- Closes the charging port in the back of a waterproof speaker. It is opened with a fingernail, and must not get lost.
- Datum: middle of the port on the outer face; z inward, y toward the top edge, which starts to round at y 9.
- Recess: 22.5 x 11.5 mm, 1.5 deep, corner radius 2.75.
- Behind it a mouth 20 x 9 mm, corner radius 1.5, down to z 4.
- In the mouth's floor, at x 8, a 2 mm hole from z 4 to 5.2. Free room behind it up to a circuit board at z 15.2.
- When open, it must leave free a cable's plug body of 12.35 x 6.5 mm, centred at x -2.5, y 0.5.
- It may stand 2 mm out of the face.
- 1 m of water: 1.8 N on the mouth.
- 50,000 a year.

A strap that folds tends to spring back over the plug. This flap slides out and turns instead. It is one piece of silicone, compression moulded.

The cover is 22 x 11 x 1.5 mm. Behind it a plug, 20.6 x 9.6, is squeezed 0.3 a side in the mouth; that both seals and holds. It is hollow with a 1.7 mm wall, so it gives, and its end is chamfered to enter.

The tether, 2.1 mm thick, slides snugly in the 2 mm hole, inside the sealed line. A 3 mm barb stops it after 4.5 mm. The plug's end then stands 0.7 mm clear of the face, and the flap turns half round, 1.3 mm clear of the cable's body. A thin tail draws the barb through at assembly and ends 0.5 mm short of the board.

A tab 6.5 mm wide and 1.4 high reaches over the cover's edge for the fingernail.

The part in FreeCAD (millimetres):

```python
"""Port flap. Its outer face lies on z = 0; it pulls out on its tether, and turns aside on it."""

import FreeCAD as App
import Part
from FreeCAD import Vector

FLAP_W = 22
FLAP_H = 11
FLAP_R = 2.5
TAB_W, TAB_L, TAB_LAP, TAB_T = 6.5, 5.5, 2.3, 1.4
FLAP_T = 1.5
FLAP_PULL = 4.5
PORT_PAD = 5.2
MOUTH_W = 20
MOUTH_H = 9
MOUTH_R = 1.5
PLUG_L, PLUG_WALL, PLUG_BITE, PLUG_SOLID = 2.3, 1.7, 0.3, 4.5
TETHER_X, TETHER_D, BARB_D, BARB_L, TAIL_D, TAIL_L = 8, 2, 3, 1.5, 1.4, 3.5


def round_upright(shape, radius):
    """Fillet the edges that run along z."""
    edges = [e for e in shape.Edges if abs(e.tangentAt(e.FirstParameter).z) > 0.99]
    return shape.makeFillet(radius, edges)


def rounded_box(width, height, length, radius, x, z):
    """Box centred on (x, 0), standing on z, with its upright edges rounded."""
    box = Part.makeBox(width, height, length, Vector(x - width / 2, -height / 2, z))
    return round_upright(box, radius)


# the tab rises out of the face
tab_y = FLAP_H / 2 - TAB_LAP
profile = Part.makePolygon([
    Vector(-TAB_W / 2, tab_y, 0),
    Vector(-TAB_W / 2, tab_y + TAB_L - TAB_LAP, -TAB_T),
    Vector(-TAB_W / 2, tab_y + TAB_L, -TAB_T),
    Vector(-TAB_W / 2, tab_y + TAB_L, 0),
    Vector(-TAB_W / 2, tab_y, 0),
])
tab = round_upright(Part.Face(profile).extrude(Vector(TAB_W, 0, 0)), 1)

plate = rounded_box(FLAP_W, FLAP_H, FLAP_T, FLAP_R, 0, 0)

# plug, hollow but for the tether's end
plug = rounded_box(
    MOUTH_W + 2 * PLUG_BITE,
    MOUTH_H + 2 * PLUG_BITE,
    PLUG_L,
    MOUTH_R + PLUG_BITE,
    0,
    FLAP_T,
)
plug_end = max(plug.Faces, key=lambda f: f.CenterOfMass.z)
plug = plug.makeChamfer(0.7, plug_end.Edges)
hollow = rounded_box(
    MOUTH_W + 2 * PLUG_BITE - PLUG_WALL - PLUG_SOLID,
    MOUTH_H + 2 * (PLUG_BITE - PLUG_WALL),
    PLUG_L,
    0.5,
    (PLUG_WALL - PLUG_SOLID) / 2,
    FLAP_T,
)

# the tether slides snugly in its hole; a tail draws its barb through
barb_z = PORT_PAD + FLAP_PULL
tether = Part.makeCylinder(TETHER_D / 2 + 0.05, barb_z - FLAP_T, Vector(TETHER_X, 0, FLAP_T))
barb = Part.makeCone(BARB_D / 2, TAIL_D / 2, BARB_L, Vector(TETHER_X, 0, barb_z))
tail = Part.makeCylinder(TAIL_D / 2, TAIL_L, Vector(TETHER_X, 0, barb_z + BARB_L))

result = plate.multiFuse([tab, plug.cut(hollow), tether, barb, tail]).removeSplitter()
Part.show(result)
```
